In an arm trainer the patient's cuff rolls on an open ring. This part guides the ring and ties it to a tilting drum. Origin: the cuff's centre; z is the roll axis.

- Drum: a slot 12.04 wide, centred on z = 0, from x = -111, where the drum's rounded rim ends it, to -92, floor at y = -38, with M4 threads at x = -96.5 and -105.5.
- Ring: V edges at radii 56 and 66, mid-plane z = -10. V rollers, 13 across, 6 wide, bore 4, with 1 mm shims, run with their axes 5.53 off each edge, without play.
- The ring's range is centred on 250°. Its 3 mm pins, at radius 61 and 93.4° from its middle, must stop it at 70° each way.
- The cuff turns inside radius 42.5.
- Drum and part tilt 60° each way about the x axis, on a yoke whose end fills x = -88 to -71, y down to -19 and z = -19 to 19 in the middle position.
- A read head at radius 61, 250°: body 10 x 16, reaching 12.5 below its seat, tip at z = -6.5, two M3 screws 26 apart.
- Load: 400 N across the forearm.
- Five a year.

Slot, rollers and read head all ask for a plate from z = -6 to 6, so I mill it from 15 mm 7075-T6, both faces down to 12 +0/-0.03, with the seat and all roller holes in one set-up. Rolled 12 mm plate can be some tenths off, and the slot leaves only 0.04.

It is an arc from radius 44 to 80, with an arm to the drum. The arc spans 22° each way, since 93.4° less the pin's 1.4° and the 70° of travel leaves 22°. Three rollers run outside the ring and three inside, 16° apart. The outer ones sit in M4 threads. The inner ones have 4.5 mm holes, so they are pushed against the ring until the play is gone, then tightened.

The read head drops through a window 10.6 x 16.6.

The arm is narrowest at about 22 mm, some 85 from the cuff's centre. There 400 N gives 34 N m and 35 MPa. Two M4 screws enter from the far edge through deep counterbores and clamp 22 mm of metal onto the slot's floor.

The part in build123d (millimetres):

```python
"""Carriage."""

from math import cos, radians, sin
from build123d import *

CLEAR = {2: 2.4, 2.5: 2.9, 3: 3.4, 4: 4.5, 5: 5.5, 6: 6.6, 8: 9}
BEARINGS = {"625": (5, 16, 5, 8.5), "F608": (8, 22, 7, 12.1), "6001": (12, 28, 8, 17.1), "2203": (17, 40, 16, 21.1), "6005": (25, 47, 12, 32), "7008": (40, 68, 15, 48)}  # bore, outside, width, inner ring
HUB_W = 21
FLANGE_T = 1.5
PIVOT_SPACER = 10.5
PIVOT_SEAT = 2
PIVOT_RING_Z = HUB_W / 2 + FLANGE_T - BEARINGS["F608"][2]
PIVOT_FOOT = PIVOT_SPACER - PIVOT_RING_Z + BEARINGS["F608"][2] + PIVOT_SEAT
YOKE_PAD = 88
HUB_AT = YOKE_PAD + PIVOT_FOOT
CARRIAGE_SEAT = 38
CARRIAGE_SCREWS_Z = (-6, 3)
CARRIAGE_GRIP = 22
CARRIAGE_T, CARRIAGE_ANGLE, CARRIAGE_HALF, ROLLER_STEP = 12, 250, 22, 16
RAIL_IN = 56
RAIL_OUT = 66
ROLLER_ROOT = 5.53
RAIL_MID = (RAIL_IN + RAIL_OUT) / 2
ROLL_HEAD = (10, 16)
ROLL_HEAD_HOLES = 26
CUFF_R = 41
UP = (0, 0, 1)
SOUTH = (0, -1, 0)
UNDER = (Align.CENTER, Align.CENTER, Align.MAX)
CUT = Mode.SUBTRACT


def polar(r, angle, centre=(0, 0)):
    return centre[0] + r * cos(radians(angle)), centre[1] + r * sin(radians(angle))


def level(points, z):
    return [(x, y, z) for x, y in points]


def outline(points, plane=Plane.XY):
    """A polygon of corners (x, y); a third number rounds that corner."""
    with BuildSketch() as shape:
        with BuildLine():
            Polyline(*[p[:2] for p in points], close=True)
        make_face()
        for x, y, radius in (p for p in points if len(p) > 2):
            fillet(shape.vertices().sort_by_distance((x, y, 0))[0], radius)
    face = shape.face()
    return plane * (face if face.normal_at().Z > 0 else -face)


def sector(inner, outer, middle, half, z=0):
    with BuildSketch(Plane.XY.offset(z)) as band:
        with BuildLine():
            arcs = [CenterArc((0, 0), r, middle - half, 2 * half) for r in (inner, outer)]
            for end in (0, 1):
                Line(arcs[0] @ end, arcs[1] @ end)
        make_face()
    return band.sketch


def seats(points, out):
    return [Plane(point, z_dir=out).location for point in points]


def drill(points, out, d, depth, sink=0):
    """Holes from points on a face that looks toward out; sink: the diameter of a 90 degree mouth."""
    with Locations(*seats(points, out)):
        Cylinder(d / 2, depth, align=UNDER, mode=CUT)
        if sink:
            Cone(d / 2, sink / 2, (sink - d) / 2, align=UNDER, mode=CUT)


def counterbored(points, out, d, head, depth):
    """Screw holes from their heads' seats, which look toward out."""
    drill(points, out, CLEAR[d], depth)
    drill(points, tuple(-v for v in out), head, depth)


CARRIAGE_SCREWS = [(-HUB_AT - z, -CARRIAGE_SEAT - CARRIAGE_GRIP, 0) for z in CARRIAGE_SCREWS_Z]
SET_ROLLERS, FIXED_ROLLERS = ([polar(r, CARRIAGE_ANGLE + k * ROLLER_STEP) for k in (-1, 0, 1)] for r in (RAIL_IN - ROLLER_ROOT, RAIL_OUT + ROLLER_ROOT))
ROLL_HEAD_SCREWS = [polar(s * ROLL_HEAD_HOLES / 2, CARRIAGE_ANGLE + 90, polar(RAIL_MID, CARRIAGE_ANGLE)) for s in (-1, 1)]

inner, neck, outer = CUFF_R + 3, RAIL_OUT + 3, RAIL_OUT + 14
near = CARRIAGE_ANGLE - CARRIAGE_HALF
bracket = outline([polar(RAIL_MID, near), (*polar(neck, near), 3.5), (-76, -48, 20), (-YOKE_PAD, -CARRIAGE_SEAT, 4), (-128, -CARRIAGE_SEAT, 5), (-130, -50, 10), (-110, -81, 6), (-66, -71, 40),
                   polar(outer, CARRIAGE_ANGLE + 10)])
with BuildPart() as part:
    with BuildSketch():
        add([sector(inner, outer, CARRIAGE_ANGLE, CARRIAGE_HALF), bracket])
        with Locations(Rot(0, 0, CARRIAGE_ANGLE) * Pos(RAIL_MID, 0)):
            RectangleRounded(ROLL_HEAD[0] + 0.6, ROLL_HEAD[1] + 0.6, 3.2, mode=CUT)
    extrude(amount=CARRIAGE_T / 2, both=True)
    drill(level(FIXED_ROLLERS, CARRIAGE_T / 2), UP, 4, CARRIAGE_T)
    drill(level(SET_ROLLERS, CARRIAGE_T / 2), UP, CLEAR[4], CARRIAGE_T)
    drill(level(ROLL_HEAD_SCREWS, CARRIAGE_T / 2), UP, 3, CARRIAGE_T)
    counterbored(CARRIAGE_SCREWS, SOUTH, 4, 8, CARRIAGE_GRIP)

result = part.part
```
